The long arm of an overhead switch handle is pulled down with a hookstick to switch off. This part lines the arm's eye.

- Arm: 4 mm steel with a 26.1 mm hole, centred in a rounded end of 22 mm radius. The face round the hole is flat.
- The 16 mm hook must enter easily, guided from the floor.
- The operator must see from the floor which arm switches off.
- Pull: up to 300 N, downward, in the plane of the arm.
- It is fitted by hand from the front, without tools, and must stay in when the hook is withdrawn.
- Behind the arm, 34 mm is free to the cover.
- Indoors, dry.
- 1,500 a year.

The ring has to guide a 16 mm hook, mark the off arm and go in by hand, so I mould it in red TPU, which is soft enough to snap in.

The bore is 21 mm at its narrowest, which leaves the hook 5 mm of play. It widens by 0.6 mm toward both ends, as draft and as a lead for the hook. A 35 mm flange makes the red visible and stays inside the arm's 44 mm wide end.

Behind the flange, a 26 mm seat 4.1 mm long takes the 4 mm arm. A 27.6 mm bead then holds 0.75 mm behind the hole's edge all round. Its nose tapers to 25.2 mm, so it finds the 26.1 mm hole. The bead stands only 0.8 mm above the seat, so it springs out of the mould without slides.

The pull presses the ring against the arm with about 300 N / (16 × 4 mm) = 4.7 MPa. If the ring ever tears, the steel hole still takes the hook.

CAD program (FreeCAD, mm):

```python
"""Eye ring."""

import FreeCAD as App
import Part
from FreeCAD import Vector

ARM_T = 4
RING_SEAT = 26
RING_D = 35
RING_BORE = 21


def turned(*points):
    """A solid of revolution about z, from its (radius, z) corners."""
    corners = [Vector(r, 0, z) for r, z in points]
    profile = Part.Face(Part.makePolygon(corners + corners[:1]))
    return profile.revolve(Vector(0, 0, 0), Vector(0, 0, 1), 360)


seat, bore = RING_SEAT / 2, RING_BORE / 2

result = turned((bore, 0), (bore + 0.3, 2.5), (RING_D / 2 - 1, 2.5), (RING_D / 2, 1.5), (RING_D / 2, 0), (seat, 0), (seat, -ARM_T - 0.1),
                (seat + 0.8, -ARM_T - 0.1), (seat + 0.8, -ARM_T - 0.8), (seat - 0.4, -ARM_T - 3), (bore + 0.3, -ARM_T - 3))
Part.show(result)
```
